We need the lid of a cleanroom cabinet, 150 a year. Beneath it are motor drives and controllers, so it should have no openings beyond those that hold it.

It drops into a recess 441 mm wide and 691 mm deep, between side skins, front panel and rear panel. A ledge of 30 mm steel tube runs round the recess, 8 mm below the neighbours' upper edges, and the lid should finish level with these. M5 threads stand in the ledge at ±205.5 mm across and ±260 mm front to back, from the recess's middle. The frame is welded, so allow the threads to be 2 mm out.

Nothing stands on the lid. It is wiped with water and alcohol, warms a little from the electrics, and must lift off from above. No screw head may stand proud to catch a cloth.

A flat sheet does this job. Polypropylene takes the wiping and needs no coating, and 8 mm sheet lies level with the neighbours without a step. It is routed to 439 × 688 mm, which leaves 1 mm at each side and 1.5 mm at front and back. For dropping it in, 0.5 mm all round would do, but that is too little for a warm lid. Polypropylene grows by about 0.15 mm per metre and kelvin, the steel frame by 0.017, so a rise of 11 K would close the 1 mm front to back; at 20 K a lid of 690 mm would be 0.8 mm too long, and jam or bow. The wider gaps give its edges room for 30 K. The ledge supports it all round, so it needs no ribs.

The four screws decide the details. Their holes are slots 9 mm wide, which lets an M5 screw sit 2 mm off in any direction. Such a slot would nearly swallow a plain screw head, so each screw gets a 15 mm washer. Even pushed 2 mm to one side, that still overlaps the slot's long edge by 1 mm.

The slots are 12 mm long and point to the lid's middle. The frame's error can use up the 2 mm, and in round holes a warm lid would then bind on its screws: at 30 K each hole, 331 mm from the lid's middle, moves 1.3 mm outward. The slots' length adds 1.5 mm each way, and the washers still bear on both long sides. The screws are tightened only lightly, so that the lid can slide under them.

Each slot has a sink of 20 × 23 mm, 4.2 mm deep. Its length and width let the washer move with its screw. The depth hides washer and button head, 1.2 + 2.75 = 3.95 mm, and leaves 3.8 mm of plastic under them.

The part in build123d (millimetres):

```python
"""Top skin."""

from build123d import *

WIDTH = 457
DEPTH = 711
SEAM_GAPS = (2, 3)  # in all, across and front to back: room for 30 K
PANEL_T = 12
SKIN_T = 8
SKIN_HOLE = 9
SKIN_SINK = (20, 4.2)
SKIN_SLIDE = 3  # slots and sinks are longer than wide by this, for the warm skin's growth
TUBE = 30
INNER_X = WIDTH / 2 - SKIN_T
BACK_Y = DEPTH - SKIN_T
POST_X = INNER_X - TUBE / 2
SIDE_RAIL_HOLES = (-260, 260)
UP = (0, 0, 1)

LOW = (Align.CENTER, Align.CENTER, Align.MIN)


def skin_slots(points):
    """Wide slots that point to the skin's middle, sunk for washer and head"""
    sink, depth = SKIN_SINK
    for width, z, amount in ((SKIN_HOLE, 0, SKIN_T), (sink, SKIN_T, -depth)):
        with BuildSketch(*[Plane((x, y, z), x_dir=(x, y, 0), z_dir=UP) for x, y in points]) as slots:
            SlotOverall(width + SKIN_SLIDE, width)
        extrude(slots.sketch, amount, mode=Mode.SUBTRACT)


with BuildPart() as skin:
    Box(2 * INNER_X - SEAM_GAPS[0], BACK_Y - PANEL_T - SEAM_GAPS[1], SKIN_T, align=LOW)
    skin_slots([(x, y) for x in (-POST_X, POST_X) for y in SIDE_RAIL_HOLES])

result = skin.part
```
